A robot's head has to slip onto its neck shaft and come off again with one screw. We need the part inside the head that makes this connection.

Heights are from the underside of the head, on the shaft's axis.
- The shaft has a shoulder 36 across at 0. Above it a hollow spigot, 29.96 in diameter, rises to 51. Cables come out of its top.
- The spigot has an M5 thread across it at height 42, facing ahead. A straight driver reaches it through the face, once the window and the microphones behind it are off.
- The head's floor and a metal frame lie on each other from 0 to 7. They have round holes of 36.5 and 36.2, and four holes for M4 screws from below on a 46 circle.
- A soft 3 mm dowel, 23 behind the axis, stands in the shaft's flange, whose top is at -3, and reaches up through 3.2 holes in floor and frame to height 7. It sets which way the head faces.
- Speakers stand 51 to each side.

A visitor may push the head level with 75 N at height 240, or twist it with 15 N m. The part stays in the head when the head comes off. 150 a year.

The head should sit on the shaft without rocking, so the hub needs a long close bore. It is turned from 6061 with pilot and bore in one chucking; the screw holes are milled.

The bore is 30.0, 0.04 over the spigot, and runs its full 51. The push of 75 N at 240 then becomes a couple of only about 75 x 240 / 51 = 350 N at the ends of the bore. 

A pilot, 36 across and 7 high, passes through floor and frame and stands on the shaft's shoulder. The head's weight thus goes from metal to metal. Above it a flange, 56 across and 10 thick, clamps floor and frame with four M4 threads.

The sleeve is 40 outside. At height 42 it has a 5.5 hole on the front only, with an 11 mm flat face for the head of the M5 screw. If that screw alone took the twist, it would carry 15,000 / 15 = 1,000 N, or 70 MPa. It has to be able to, for the dowel is too thin: 15,000 / 23 = 650 N in the middle of the floor, 5 above the flange, would bend it at 650 x 5 / 2.65 = about 1,200 MPa.

The model, in build123d:

```python
"""Head hub. Screwed into the head from below; it slips over the shaft's spigot."""

import math
from build123d import *

HEAD_WALL = 4
HEAD_Z = 1161
FRAME_T = 3
MIC_Z = 1203
RING_D = 30
FLANGE_D = 56
FLANGE_PCD = 46
HUB_PILOT, HUB_PILOT_H, HUB_FLANGE_T, HUB_D, HUB_FLAT, HUB_SPOT = 36, HEAD_WALL + FRAME_T, 10, 40, 19, 11
SPIGOT_H = 51
CROSS_Z = MIC_Z - HEAD_Z  # one screw across hub and spigot holds the head; a straight driver reaches it through the face
ON_BASE = (Align.CENTER, Align.CENTER, Align.MIN)
CLEARANCE = {3: 3.4, 4: 4.5, 5: 5.5, 6: 6.6}


def polar(radius, angle):
    return radius * math.cos(math.radians(angle)), radius * math.sin(math.radians(angle))


def bolt_circle(pcd, start=45):
    return [polar(pcd / 2, start + 90 * k) for k in range(4)]


def rims(part, d):
    """The round edges of one diameter, from the lowest up."""
    return part.edges().filter_by(GeomType.CIRCLE).filter_by(lambda e: abs(2 * e.radius - d) < 1e-3).sort_by(Axis.Z)


with BuildPart() as part:
    Cylinder(HUB_PILOT / 2, HUB_PILOT_H, align=ON_BASE)
    with Locations((0, 0, HUB_PILOT_H)):
        Cylinder(FLANGE_D / 2, HUB_FLANGE_T, align=ON_BASE)
        Cylinder(HUB_D / 2, SPIGOT_H - HUB_PILOT_H, align=ON_BASE)
    Hole(RING_D / 2)
    chamfer([rims(part, RING_D)[0], rims(part, HUB_PILOT)[0]], 0.8)
    with Locations(bolt_circle(FLANGE_PCD)):
        Hole(4 / 2)
    with Locations(Plane.YZ * Pos(0, CROSS_Z)):
        Cylinder(CLEARANCE[5] / 2, HUB_D, align=ON_BASE, mode=Mode.SUBTRACT)
    with Locations(Plane.YZ.offset(HUB_FLAT) * Pos(0, CROSS_Z)):
        Cylinder(HUB_SPOT / 2, HUB_D, align=ON_BASE, mode=Mode.SUBTRACT)

result = part.part
```
